A slender steel shaft, 14.97 mm in diameter, runs inside a tubular one in a robot's forearm. Its end bearings are 1,360 mm apart. Left alone, it would whirl far below its working speed of 3,325 rpm.

Design the support that goes between the two shafts:
- stations centred 466 mm and 914 mm from the rear bearing, one support at each;
- tubular shaft with a 20.4 mm bore, open at the rear, through which the support is pushed to its place;
- the outer shaft is 30 mm thick, and its own bearings are centred 32, 1,125 and 1,364 mm from the same rear bearing;
- the outer shaft also turns, at up to 3,000 rpm in either direction;
- no load but the inner shaft's own unbalance and its weight, about 6 N at each support when the forearm is level;
- grease at assembly only, with no access afterwards.

Two go into each robot, so 2,000 are needed a year.

Over 1,360 mm the bare shaft's first critical speed is about 990 rpm. Two supports cut it into spans of about 450 mm. Critical speed rises with the inverse square of the span, so it would become about 9,000 rpm in a stiff outer shaft.

The outer shaft is not that stiff. It spans 1,093 mm between its first two bearings, and carries the inner shaft's mass as well. Together they whirl at about 3,200 rpm if the outer shaft can tilt freely in its second bearing, and at about 4,400 rpm if the third, 239 mm further on, holds it straight. The margin over 3,325 rpm is thus a third at best, and play in those two bearings eats into it. The first forearm must be run up to full speed, level and upright, before the series is made. If it whirls, both shafts must be held to 2,500 rpm.

The support is a plain bush turned from acetal, which runs on steel with a single greasing. Rubbing speed can reach π x 0.015 x 6,325 / 60 = 5 m/s when the shafts turn against each other. Each bush then carries about 6 N of weight, and about 5 N of unbalance if the shaft runs off centre by half its play. On 15.1 x 16 mm that is 0.046 MPa, or 0.23 MPa m/s, about twice what dry acetal bears without end. So the bush relies on its grease, and on such runs being short: the outer shaft's axis crosses its whole range in about 2 s.

The outside is 20.6 mm, 0.2 mm over the bore, so the bush holds by its own press and needs no groove or screw deep inside the tube. Pressing closes the inside from 15.3 to about 15.1 mm, which leaves 0.13 mm of running play. It is 16 mm long, enough to stay square while it is pushed in. Chamfers on the outer edges lead it into the tube.

CAD program (CadQuery, mm):

```python
"""Shaft steady."""

import cadquery as cq

LEAD_IN = 0.5
STEADY = (15.3, 20.6, 16)

bore_d, outside_d, length = STEADY

# its bore closes to 15.1 as it is pressed in
result = (
    cq.Workplane("XY")
    .circle(outside_d / 2)
    .extrude(length)
    .faces("<Z or >Z")
    .edges()
    .chamfer(LEAD_IN)
    .cut(cq.Workplane("XY").circle(bore_d / 2).extrude(length))
)
```
